A picking robot stands on a welded steel bridge over a conveyor. This part is one upright side of a bridge leg, carrying a beam's end down to the foot. Sizes are (x from the station's centreline, z above the floor), in mm.
- Beam: 6 mm plate in the same plane, ending in a straight edge from (255, 494) to (273, 572); full-strength joint there.
- Foot: stands on a plate whose top is at z 367, from x 355 to 500.
- Two 3 mm skins butt against its inner face and are welded to it along their length. The outer skin's underside runs through (271, 565), (440, 485) and (440, 367), the inner one's through (257, 497.5), (368, 439.5) and (368, 367). Both lie above or outward of those lines.
- Load: 540 N up or down at the beam's end, reversing with each swing of the robot.
- Dry warehouse; people reach past it.
- 800 a year, left and right, front and rear.

The part joins a sloping beam end to a level foot in one plane, so a flat plate does it. I laser-cut it from 6 mm S235, the beam's own thickness, so that the butt weld is flush on both faces. With no bends and no countersinks, the same blank turned over serves all four places.

The outline follows the two skins and stands about 4 mm proud of each, which leaves a ledge for a fillet weld. That makes the sloping part about 79 mm deep and the foot 83 mm wide, from x 364 to 447, inside the foot plate.

The load acts 141 mm from the middle of the foot: 540 x 141 = 76,000 N mm. Over 6 x 79²/6 that is 12 MPa, low enough for a welded joint under reversing load.

Four corners have a 3 mm radius, which at the outer knee spares hands. The two at the beam stay sharp, so the edges run on without a notch at the weld's ends.

CAD program (FreeCAD, mm):

```python
"""Portal plate."""

import FreeCAD as App
import Part
from FreeCAD import Vector

MOUNT = 494  # the arm's seat above the floor
PORTAL_T = 6
BRIDGE_TOP = 572
SUPPORT_TOP = 357
SOLE_T = 10
LEG_FOOT = SUPPORT_TOP + SOLE_T
LEG_OUT = [(273, BRIDGE_TOP), (447, 489), (447, LEG_FOOT)]
LEG_IN = [(255, MOUNT), (364, 437), (364, LEG_FOOT)]


def make_portal_plate():
    """One side of a bridge leg, drawn lying flat: X counts from the station's centreline, and Y is the height above the floor.
    The steep edge at its inner end is butt-welded to a beam."""
    points = [Vector(x, y, 0) for x, y in LEG_OUT + LEG_IN[::-1]]
    outline = Part.makePolygon(points + points[:1])
    plate = Part.Face(outline).extrude(Vector(0, 0, PORTAL_T))
    # the upright edges, except the two at the welded end
    corners = [
        e for e in plate.Edges
        if abs(e.CenterOfMass.z - PORTAL_T / 2) < 0.01 and e.CenterOfMass.x > LEG_OUT[0][0] + 1
    ]
    return plate.makeFillet(3, corners)


result = make_portal_plate()
Part.show(result)
```
